- Job: horizontal rail of a bridge over a workbench. A tool head is clamped to it at any point along its length; shelf, valve and brackets are fixed to other sides.
- It fits between two posts, 40 mm wide, whose facing sides are 710 mm apart.
- One M8 × 45 screw comes through each post on the rail's axis and reaches 18 mm past the post's face.
- Worst load from the head: 153 N horizontally at mid-span, with 62 N upward.
- The head may be moved often, with hand keys only.
- Indoor use, handled daily.
- 600 a year.

Clamping at any point rules out a row of holes, so the rail is cut from 40 × 40 mm slotted aluminium profile. Its four 8.2 mm slots take T-nuts on every side, and head, shelf and valve need no machining in the rail.

It is sawn to 710 mm. The profile's core is tapped M8 at both ends, 22 mm deep, so the 18 mm of screw never reaches the end of the thread. 

The section is stiff enough. 153 N at mid-span bends it by 153 × 710³ / (48 × 69,000 × 110,000) = 0.15 mm with hinged ends, at a stress of 5 MPa. The profile is bought anodised, which gives a hard surface where T-nuts and the head's plate are slid and clamped again and again; the threads are cut later and stay free of the film.

CAD program (FreeCAD, mm):

```python
"""Long rail, drawn upright: its length runs along z, with the origin at its middle."""

import FreeCAD as App
import Part
from FreeCAD import Vector

SIDES = (-1, 1)
TAP_DRILL = {2.5: 2.05, 3: 2.5, 4: 3.3, 5: 4.2, 6: 5, 8: 6.8, 16: 15}
PROFILE, PROFILE_R, SLOT, SLOT_LIP, SLOT_DEEP, SLOT_WIDE, SLOT_FLOOR = 40, 2, 8.2, 4.5, 12.2, 20.4, 12.2
VOID, VOID_AT = 5.5, 15.25  # the hollow corners
BRIDGE_W = 790
LONG_RAIL_L = BRIDGE_W - 2 * PROFILE
CORE_THREAD = 22


def quarters(points):
    """Points, repeated at each quarter turn."""
    return [[(x * c - y * s, x * s + y * c) for x, y in points] for c, s in ((1, 0), (0, 1), (-1, 0), (0, -1))]


SLOT_HALF = [(PROFILE / 2, -SLOT / 2), (PROFILE / 2 - SLOT_LIP, -SLOT / 2), (PROFILE / 2 - SLOT_LIP, -SLOT_WIDE / 2),
             (PROFILE / 2 - SLOT_DEEP + (SLOT_WIDE - SLOT_FLOOR) / 2, -SLOT_WIDE / 2), (PROFILE / 2 - SLOT_DEEP, -SLOT_FLOOR / 2)]
PROFILE_OUTLINE = sum(quarters(SLOT_HALF + [(x, -y) for x, y in SLOT_HALF[::-1]] + [(PROFILE / 2, PROFILE / 2)]), [])
PROFILE_VOIDS = quarters([(VOID_AT + i * VOID / 2, VOID_AT + j * VOID / 2) for i, j in ((-1, -1), (1, -1), (1, 1), (-1, 1))])


def prism(corners):
    """A bar through corners (x, y), as long as the rail."""
    points = [Vector(x, y, -LONG_RAIL_L / 2) for x, y in corners]
    return Part.Face(Part.makePolygon(points + points[:1])).extrude(Vector(0, 0, LONG_RAIL_L))


rail = prism(PROFILE_OUTLINE)
corner_edges = [e for e in rail.Edges
                if abs(abs(e.CenterOfMass.x) - PROFILE / 2) < 0.001
                and abs(abs(e.CenterOfMass.y) - PROFILE / 2) < 0.001
                and abs(e.CenterOfMass.z) < 0.001]
rail = rail.makeFillet(PROFILE_R, corner_edges)

cuts = [prism(void) for void in PROFILE_VOIDS]
for cut in cuts:
    rail = rail.cut(cut)

# the core hole, threaded from both ends
rail = rail.cut(Part.makeCylinder(TAP_DRILL[8] / 2, LONG_RAIL_L, Vector(0, 0, -LONG_RAIL_L / 2)))
for i in SIDES:
    rail = rail.cut(Part.makeCylinder(8 / 2, CORE_THREAD, Vector(0, 0, i * LONG_RAIL_L / 2), Vector(0, 0, -i)))

result = rail
Part.show(result)
```
